Last piece of a 10 kg robot arm: tools bolt to it. Datum: the tool face; heights run toward the arm, angles from the tool's pin.

- Tool face: ISO 9409-1-50-4-M6, with 63 mm pilot, 31.5 mm recess, four M6 on 50 mm from 45° and a 6 mm pin.
- Arm: a 76 mm spigot ends at 30.5, with eight M3 threads on 68 mm from 22.5° and a 3 mm dowel at 102°.
- A soft light ring, 82 mm outside, rests on this piece at 34.
- In the side: an M12 × 1 socket at 0° and M12 × 1 buttons at 180° and 270°, each with a 14 mm seat and 16 mm deep behind it. Their 90 mm leads coil inside, under plugs that reach down to 29.

Peak torque 54 N m. IP54. 1,000 a year.

Everything but the holes is round, so I turn it from 6061-T6 bar, then drill, tap and anodise it. It is 81 mm across and 34 mm high.

A room 58 mm wide takes the coiled leads and the backs of socket and buttons. Its floor lies 14 mm above the tool face, which leaves 8 mm over the recess. The M6 threads are 8 mm deep and drilled to 10, so 4 mm stays closed and no water comes in through them.

A rim 3.5 mm high fits round the arm's spigot and carries the light ring. The eight M3 screws go in from the tool side, with their heads seated 13 mm deep in 6 mm bores that just notch the pilot. By friction they hold 8 × 2.2 kN × 0.12 = 2.1 kN against 54 / 0.034 = 1.6 kN.

Socket and buttons screw into the wall 23 mm up, each on a flat 14 mm seat where it seals.

The model, in build123d:

```python
"""Tool flange. z = 0 is the face of the arm's last joint and z rises toward the arm; the tool face lies at z = -48, so add 48 for heights over it."""

import math
from dataclasses import dataclass
from build123d import *

WRIST_LENGTH = 114  # from J4 to J6, along J5
TOOL_LENGTH = 106  # from J5 to the flange's face
PITCH = {2: 0.4, 2.5: 0.45, 3: 0.5, 4: 0.7, 5: 0.8, 6: 1, 8: 1.25}
CLEAR = {2: 2.4, 2.5: 2.9, 3: 3.4, 4: 4.5, 5: 5.5, 6: 6.6, 8: 9}
HEAD = {2: 3.8, 2.5: 4.5, 3: 5.5, 4: 7, 5: 8.5, 6: 10, 8: 13}
LEAD = 0.5  # lead-in chamfers and broken edges
PLAY, WIDE_PLAY = 0.04, 0.1  # comes off each pilot's diameter; the wide one on couplings over 80 mm
NIP = 0.03  # a clamped bearing stands this far out of its pocket
PRESS = 0.02  # dowel holes are this much under or over size
RING_SCREWS = 12
BEARING_WIDTH = 7
TUBE_BEARING_WIDTH = 4
LOCK_T = 2
SHAFT_SEAL_WIDTH = 4
SEAL_CORD = 2
SEAL_SQUEEZE = 0.25
BOSS_WALL, ROTOR_OVERHANG, WINDING_GAP = 2, 1, 1.5  # the front bearing's boss reaches in under the end windings, which leaves room for a long cup
CASE_FLOOR = 8.5
CASE_SCREW_ANGLE = 20
EDGE = 0.3  # small lead-ins
POST_ANGLE = 45
SHORT_POST = 8
PLATE_T, PLATE_MARGIN, PLATE_DOWEL, PLATE_DOWEL_DEPTH, PLATE_DOWEL_ANGLE = 3, 3.1, 4, 7, 70
ENCODER_WIDTH, RING_GAP, RING_HUB, HEAD_GAP = 4, 1, 0.4, 0.3
HEAD_DEPTH = 7
HEAD_SCREWS = 13
HEAD_DOWELS = 5.4
TIE_SPAN = 6.8
TIE_TO_PLUG = 2.5
POWER_SIDE = 15
BUS_SIDE = -15
ENCODER_SIDE = 105
TUBE_POWER_SIDE = 75
TUBE_BUS_SIDE = 255
CAP_LIP = 1.5
CAP_RIM = 2.2
CAP_SCREW_ANGLE = 45


def circle(diameter, count, first=0):
    """Places on a bolt circle."""
    return [(diameter / 2 * math.cos(a), diameter / 2 * math.sin(a)) for a in (math.radians(first + 360 * k / count) for k in range(count))]


def turned(places, angle):
    """Places, turned about the origin."""
    c, s = circle(2, 1, angle)[0]
    return [(x * c - y * s, x * s + y * c) for x, y in places]


@dataclass(frozen=True)
class Plug:
    """A wire-to-board plug latched in its socket, with the sizes of stock pairs of its rating. Its x runs from where the wires enter."""

    length: float
    width: float
    height: float
    nose: float  # how far the plug stands out of the socket
    poles: int
    pitch: float
    amps: float
    wire: float  # over the insulation
    grams: float

    poles_y = property(lambda p: [((p.poles - 1) / 2 - k) * p.pitch for k in range(p.poles)])
    pins = property(lambda p: [(p.length - 3, y) for y in p.poles_y])
    bend = property(lambda p: 3.2 * p.wire)


PLUGS = {"Harness plug": Plug(24, 13.5, 8.6, 10, 2, 5.7, 26, 2.6, 6), "Thin harness plug": Plug(17.6, 9.7, 5.6, 7.7, 2, 3, 10, 2, 1.6),
         "Motor plug": Plug(23, 18, 8.6, 10, 3, 5.7, 26, 2.3, 8), "Thin motor plug": Plug(17.3, 12.7, 5.6, 7.4, 3, 3, 10, 1.7, 2.2),
         "Bus plug": Plug(7.5, 7.4, 3.7, 2, 4, 1.5, 3, 1.6, 0.4), "Encoder plug": Plug(7, 12, 6.5, 2, 8, 2.4, 2, 1.6, 1), "Brake plug": Plug(7, 7, 6.5, 2, 2, 2.5, 3, 1.3, 0.6)}


@dataclass(frozen=True)
class Coupling:
    """The face by which one link is screwed to the next: a pilot bore, a ring of threads and a dowel."""

    pilot: float
    spigot: float
    pcd: float
    m: float
    count: int
    thick: float

    spigot_d = property(lambda c: c.pilot - (WIDE_PLAY if c.pilot > 80 else PLAY))

    def screws(self, phase=0):
        return circle(self.pcd, self.count, phase)

    def dowel(self, phase=0):
        return circle(self.pcd, 1, phase + 180 / self.count)


@dataclass(frozen=True)
class Size:
    """One size of joint. Its z runs from the next link's face to the cap, its x toward the side branch."""

    name: str
    d: float  # housing and cap
    wall: float
    cap: float  # height with its red ring
    cap_ring: float  # width of the red ring as seen
    ring_sheet: float  # and before it is squeezed
    cap_m: float
    link: Coupling
    mouth: float  # bore in which the output flange turns
    flange: float  # output flange's thickness
    output: float  # gear: output ring's diameter
    output_pcd: float
    output_m: float
    output_count: int
    gear_m: float  # screws through the gear's flange
    seat: float  # gear: where its flange lies on the web
    gear_flange: float
    body: float  # gear and motor case: diameter
    gear_end: float
    spline: float  # pitch circle of the teeth
    cup: float  # flexspline's length: half the pitch circle, as in the long-cup series whose ratings the gears have
    cam: float  # wave generator's width
    stator: float  # motor: outer diameter, stack, end windings, bare rim, air gap diameter, rotor bore
    stack: float
    winding: float
    rim: float
    air_gap: float
    rotor_bore: float
    shrink: float  # the case is this much under the stator, and still grips it 70 K warmer
    slots: int
    poles: int
    journal: float  # shaft bearings: bore and outside
    bearing: float
    tube: float  # cable tube's bearing: bore and outside
    tube_bearing: float
    post_pcd: float
    case_pcd: float
    brake: float
    brake_height: float
    encoder: float
    plate_dowel: float  # length
    board: float
    branch_plug: str  # power, toward the side branch and toward the cable tube
    tube_plug: str
    motor_plug: str
    motor_mouth: float  # radius at which the motor's leads enter it

    m = property(lambda j: j.link.m)
    recess = property(lambda j: 1.5 if j.m < 4 else 2)
    face = property(lambda j: j.flange - j.recess)  # the gear's output face
    web = property(lambda j: 2 * j.m + 1)
    access = property(lambda j: HEAD[j.m] + (0.7 if j.m < 4 else 1))  # lets a link screw pass
    land = property(lambda j: j.mouth - 1)  # output flange's rim, on which the joint seal runs; the gear's flange is as wide
    groove = property(lambda j: j.land + 2 * (SEAL_CORD - SEAL_SQUEEZE))
    gear_split = property(lambda j: j.seat - j.gear_flange)
    ring_split = property(lambda j: j.seat - j.gear_flange / 2)  # the output bearing's flange lies on the gear's
    cup_start = property(lambda j: math.floor(j.output_thread + 1))  # sunk into the output ring
    cam_end = property(lambda j: j.cup_start + j.cup)
    cam_start = property(lambda j: j.cam_end - j.cam)
    front_bearing = property(lambda j: j.cam_end + 3)
    stack_start = property(lambda j: j.gear_end + 3 + j.winding)
    stack_end = property(lambda j: j.stack_start + j.stack)
    rotor_end = property(lambda j: j.stack_end + ROTOR_OVERHANG)
    floor = property(lambda j: j.stack_end + j.winding + WINDING_GAP)
    case_end = property(lambda j: j.floor + CASE_FLOOR)
    rear_bearing = property(lambda j: j.case_end - BEARING_WIDTH + NIP)
    long_post = property(lambda j: j.brake_height + ENCODER_WIDTH + LOCK_T + 2 * RING_GAP)
    plate = property(lambda j: j.case_end + j.long_post)
    plate_d = property(lambda j: j.post_pcd + 2 * PLATE_MARGIN)
    dowel_foot = property(lambda j: j.case_end - PLATE_DOWEL_DEPTH)
    motor_ring = property(lambda j: j.case_end + j.brake_height + RING_GAP / 2)
    output_ring = property(lambda j: j.plate + PLATE_T + RING_GAP)
    output_thread = property(lambda j: j.face + 2 * j.output_m - 2)
    tube_body = property(lambda j: j.tube + 1)
    tube_bore = property(lambda j: j.tube - 2)
    tube_start = property(lambda j: 2 - j.link.spigot)
    tube_shoulder = property(lambda j: j.output_ring - RING_HUB - TUBE_BEARING_WIDTH)
    tube_end = property(lambda j: j.output_ring + ENCODER_WIDTH + LOCK_T + LEAD)
    board_z = property(lambda j: j.plate + PLATE_T + SHORT_POST)
    neck = property(lambda j: j.journal - 1)  # shaft ends that carry the flats
    nose = property(lambda j: j.tube_body + (3 if j.m < 4 else 4))  # on which the shaft seal's lip runs
    lock = property(lambda j: j.nose + 1)  # thread of the shaft's lock rings
    ring_seat = property(lambda j: j.nose + 1.5)
    flats = property(lambda j: j.nose + 2)
    hub = property(lambda j: j.journal + 3.8)  # of the wave generator and the brake, which bear on the bearings' inner rings
    shaft_seal = property(lambda j: j.nose + 8)
    seal_boss = property(lambda j: j.shaft_seal + 2 * BOSS_WALL)
    shaft_bore = property(lambda j: j.tube_body + 1)
    shaft_start = property(lambda j: j.gear_split - SHAFT_SEAL_WIDTH - 1.5)
    shaft_end = property(lambda j: j.motor_ring + ENCODER_WIDTH + LOCK_T + LEAD)
    head_radius = property(lambda j: j.encoder / 2 + HEAD_GAP + HEAD_DEPTH / 2)
    bend = property(lambda j: PLUGS[j.branch_plug].bend)
    riser = property(lambda j: j.board / 2 + 3.5)  # radius at which the leads pass the board
    outer_tie = property(lambda j: j.riser - j.bend - 0.5)  # radii at which they are tied to the board
    inner_tie = property(lambda j: j.tube / 2 + 3.5)
    inner_mouth = property(lambda j: j.inner_tie + TIE_TO_PLUG)
    pad_start = property(lambda j: j.motor_mouth - PLUGS[j.motor_plug].pins[0][0] + 3)  # the bridge lies under the board, outside the motor plug's pins
    cap_pilot = property(lambda j: j.d - 2 * CAP_RIM)
    link_screws = property(lambda j: j.link.screws())
    gear_screws = property(lambda j: circle(j.link.pcd, RING_SCREWS, 180 / RING_SCREWS))
    output_screws = property(lambda j: circle(j.output_pcd, j.output_count))
    case_screws = property(lambda j: circle(j.case_pcd, 4, CASE_SCREW_ANGLE))
    posts = property(lambda j: circle(j.post_pcd, 4, POST_ANGLE))
    plate_dowels = property(lambda j: circle(j.brake + PLATE_DOWEL + 2, 2, PLATE_DOWEL_ANGLE))
    release_screws = property(lambda j: circle((j.encoder + j.brake) / 2, 2, POST_ANGLE))
    head_screws = property(lambda j: turned([(j.head_radius, side * HEAD_SCREWS / 2) for side in (-1, 1)], ENCODER_SIDE))
    head_dowels = property(lambda j: turned([(j.head_radius, side * HEAD_DOWELS / 2) for side in (-1, 1)], ENCODER_SIDE))
    tie_holes = property(lambda j: [turned([(radius, y * TIE_SPAN / 2) for y in (-1, 1)], side) for _, side, radius in ties(j)])
    cap_screws = property(lambda j: circle(j.d - 2 * j.cap_m - 5.4, 4, CAP_SCREW_ANGLE))
    cap_thread = property(lambda j: 3 * j.cap_m - 1)
    cap_grip = property(lambda j: CAP_LIP + j.cap_ring + 1.5)


SMALL = Size("Wrist", d=86, wall=3.5, cap=15, cap_ring=1.6, ring_sheet=2, cap_m=2.5, link=Coupling(62, 3, 72, 3, RING_SCREWS, 8), mouth=80, flange=7,
             output=52, output_pcd=40, output_m=4, output_count=8, gear_m=3, seat=20, gear_flange=5, body=64, gear_end=40, spline=43, cup=23, cam=8,
             stator=50, stack=14, winding=4, rim=1.6, air_gap=35, rotor_bore=26, shrink=0.06, slots=18, poles=20,
             journal=20, bearing=32, tube=12, tube_bearing=18, post_pcd=57, case_pcd=57, brake=48, brake_height=14, encoder=29, plate_dowel=32,
             board=66, branch_plug="Thin harness plug", tube_plug="Thin harness plug", motor_plug="Thin motor plug", motor_mouth=29)


@dataclass(frozen=True)
class Housing:
    """A T housing: the barrel holds a drive, the branch carries the neighbouring link."""

    size: Size
    length: float  # to the cap's ring
    centre: float  # height of the branch's axis
    branch: float  # diameter
    reach: float  # from the barrel's axis to the branch's face
    blend: float  # how far the blend runs along the barrel, from the branch's axis
    coupling: Coupling
    phase: float = 0

    face = property(lambda h: Plane((h.reach, 0, h.centre), (0, 0, 1), (1, 0, 0)))


WRIST_REACH, WRIST_BLEND = 56, 49.5
WRIST_HOUSING = Housing(SMALL, 109, WRIST_LENGTH - WRIST_REACH, 85, WRIST_REACH, WRIST_BLEND, SMALL.link)
TOOL_FACE = WRIST_HOUSING.centre - TOOL_LENGTH
NECK_D = 76
NECK_END = -17.5
LIGHT_END = -14
LAMPS = 8
TOOL_D, TOOL_SHOULDER, TOOL_ROOM, TOOL_FLOOR = 81, -41, 58, -34
ISO_PILOT, ISO_RECESS, ISO_DEPTH, ISO_PCD, ISO_M, ISO_THREAD, ISO_PIN = 63, 31.5, 6, 50, 6, 8, 6
ISO_SCREWS, ISO_PIN_AT = circle(ISO_PCD, 4, 45), circle(ISO_PCD, 1)
TOOL_PCD, TOOL_SCREW_SEAT, TOOL_SCREW_BORE = 68, -35, 6
TOOL_SCREWS = circle(TOOL_PCD, LAMPS, 180 / LAMPS)
TOOL_DOWEL, TOOL_DOWEL_AT = (3, 8), circle(TOOL_PCD, 1, 102)  # clocks the flange to the neck
PORT_Z = -25
PORT_FACE = 38.5
PORT_SPOT = 14
PORT_M = 12
BUTTON_ANGLES = (180, 270)
TOOL_SOCKET_ANGLE = 0
UP = (Align.CENTER, Align.CENTER, Align.MIN)
AXIS = [(0, 0)]


def chamfered(corners):
    """Corners (r, z) of a half section; (r, z, c) is broken by c."""
    points = []
    for k, corner in enumerate(corners):
        if len(corner) == 2:
            points.append(corner)
            continue
        for other in (corners[k - 1], corners[(k + 1) % len(corners)]):
            part = corner[2] / math.dist(corner[:2], other[:2])
            points.append(tuple(a + (b - a) * part for a, b in zip(corner[:2], other)))
    return points


def half_section(corners):
    """The sketch of a half section, to revolve about Z."""
    with BuildSketch(Plane.XZ) as sketch:
        with BuildLine():
            Polyline(*chamfered(corners), close=True)
        make_face()
    return sketch.sketch


def holes(places, d, z0, z1, plane=Plane.XY):
    """Cuts round holes from z0 to z1 of the plane."""
    with Locations(*[plane.location * Pos(x, y, min(z0, z1)) for x, y in places]):
        Cylinder(d / 2, abs(z1 - z0), align=UP, mode=Mode.SUBTRACT)


def blind_threads(places, m, z0, z1, plane=Plane.XY):
    """Cuts threads from z0 to z1, drilled two pitches deeper."""
    holes(places, m, z0, z1, plane)
    holes(places, m - PITCH[m], z1, z1 + math.copysign(2 * PITCH[m], z1 - z0), plane)


def radial(angle, radius, z):
    """A plane that looks outward from the axis."""
    return Plane(Rot(0, 0, angle) * Pos(radius, 0, z) * Rot(0, 90, 0))


def ties(j):
    """Each pair of the harness is tied to the board just before its plug: the plug's kind, the side and the radius."""
    return [(j.branch_plug, POWER_SIDE, j.outer_tie), (j.tube_plug, TUBE_POWER_SIDE, j.inner_tie), ("Bus plug", BUS_SIDE, j.outer_tie), ("Bus plug", TUBE_BUS_SIDE, j.inner_tie)]


TOOL_SECTION = [
    (0, TOOL_FLOOR), (TOOL_ROOM / 2, TOOL_FLOOR), (TOOL_ROOM / 2, NECK_END, LEAD), (NECK_D / 2, NECK_END), (NECK_D / 2, LIGHT_END, EDGE), (TOOL_D / 2, LIGHT_END, LEAD),
    (TOOL_D / 2, TOOL_SHOULDER, 1), ((ISO_PILOT - PLAY) / 2, TOOL_SHOULDER), ((ISO_PILOT - PLAY) / 2, TOOL_FACE, LEAD), (ISO_RECESS / 2, TOOL_FACE, LEAD),
    (ISO_RECESS / 2, TOOL_FACE + ISO_DEPTH), (0, TOOL_FACE + ISO_DEPTH)]

with BuildPart() as flange:
    revolve(half_section(TOOL_SECTION), Axis.Z)
    blind_threads(ISO_SCREWS, ISO_M, TOOL_FACE, TOOL_FACE + ISO_THREAD)
    holes(ISO_PIN_AT, ISO_PIN, TOOL_FACE, TOOL_FACE + ISO_THREAD)
    holes(TOOL_SCREWS, CLEAR[3], TOOL_SCREW_SEAT, NECK_END)
    holes(TOOL_SCREWS, TOOL_SCREW_BORE, TOOL_FACE, TOOL_SCREW_SEAT)
    holes(TOOL_DOWEL_AT, TOOL_DOWEL[0] + PRESS, NECK_END, NECK_END - TOOL_DOWEL[1] / 2 - 0.5)
    for angle in (*BUTTON_ANGLES, TOOL_SOCKET_ANGLE):
        holes(AXIS, PORT_SPOT, 0, 3, radial(angle, PORT_FACE, PORT_Z))
        holes(AXIS, PORT_M, 0, -12, radial(angle, PORT_FACE, PORT_Z))

result = flange.part
```
